Design the small gear on a potentiometer that reads a pedal's position. An acetal rack, module 0.6 with a 20 degree pressure angle and 6 mm wide, drives it. The rack's pitch line passes 4.14 mm from the shaft's axis. The playing stroke is 13.3 mm of rack, less 3 degrees for the rack's swing, and should use as much of the pot's 200 degree track as it can without running past it.

The shaft is 4 mm with a flat that leaves 3 mm. There are 8.3 mm between its shoulder and the groove of a retaining clip at the free end. The gear is pushed on by thumb inside a finished case, where no press can reach. It must not rattle on the shaft. Torque is only the pot's own drag. 10,000 a year.

Thirteen teeth give a pitch radius of 3.9 mm, and 13.3 / 3.9 is 196 degrees, or 193 after the rack's swing. Twelve would turn about 209 and run off the track.

So few teeth are undercut at 20 degrees unless the profile is shifted by at least (17 − 13) / 17 = 0.24 module. I use 0.4, which moves the pitch circle 0.24 mm from the rack's pitch line and gives exactly the 4.14 mm asked for. The teeth are 0.1 mm thinner than full, for backlash.

It is injection moulded in PA6, unlike the acetal rack. The wall between bore and tooth root is about 1.4 mm.

A tight bore over the full 8 mm would be hard to push on by thumb. Only the last 2.5 mm grips, 0.08 mm under the shaft's size; the rest has 0.05 mm of clearance. The flat carries the torque. The 8 mm width leaves 0.3 mm of float behind the clip and covers the rack on both sides.

CAD program (CadQuery, mm):

```python
"""Pinion."""

from math import atan, cos, hypot, pi, radians, sin, sqrt, tan
import cadquery as cq

MODULE, TEETH, SHIFT, PRESSURE, BACKLASH, PINION_W = 0.6, 13, 0.4, radians(20), 0.1, 8
PITCH_R = MODULE * TEETH / 2
POT_SHAFT = 4
POT_FLAT = 3
PINION_GRIP, PINION_SEAT, PINION_PLAY = 0.08, 2.5, 0.05  # a short seat grips the D shaft, so that a thumb pushes it on; the flat drives


def d_section(d, flat):
    """A round with one flat, toward +y; flat is the thickness that is left."""
    y = flat - d / 2
    x = sqrt((d / 2) ** 2 - y**2)
    return (
        cq.Workplane("XY", origin=(0, 0, -PINION_W / 2))
        .moveTo(-x, y)
        .threePointArc((0, -d / 2), (x, y))
        .close()
    )


base_r, root_r, tip_r = PITCH_R * cos(PRESSURE), PITCH_R - (1.25 - SHIFT) * MODULE, PITCH_R + (1 + SHIFT) * MODULE
half = (MODULE * (pi / 2 + 2 * SHIFT * tan(PRESSURE)) - BACKLASH) / (2 * PITCH_R) + tan(PRESSURE) - PRESSURE
rolls = [k / 5 * sqrt((tip_r / base_r) ** 2 - 1) for k in range(6)]
flank = [
    (base_r * hypot(1, t) * cos(half - t + atan(t)), base_r * hypot(1, t) * sin(half - t + atan(t)))
    for t in rolls
]
other_flank = [(x, -y) for x, y in reversed(flank)]
tooth = (
    cq.Workplane("XY")
    .moveTo(root_r - 0.5, flank[0][1])
    .lineTo(*flank[0])
    .spline(flank[1:], includeCurrent=True)
    .lineTo(*other_flank[0])
    .spline(other_flank[1:], includeCurrent=True)
    .lineTo(root_r - 0.5, -flank[0][1])
    .close()
    .extrude(PINION_W / 2, both=True)
)

pinion = cq.Workplane("XY").circle(root_r).extrude(PINION_W / 2, both=True)
for k in range(TEETH):
    pinion = pinion.union(tooth.rotate((0, 0, 0), (0, 0, 1), 360 * k / TEETH))
pinion = pinion.cut(d_section(POT_SHAFT - PINION_GRIP, POT_FLAT - PINION_GRIP).extrude(PINION_W))
pinion = pinion.cut(d_section(POT_SHAFT + PINION_PLAY, POT_FLAT + PINION_PLAY).extrude(PINION_W - PINION_SEAT))

result = pinion
```
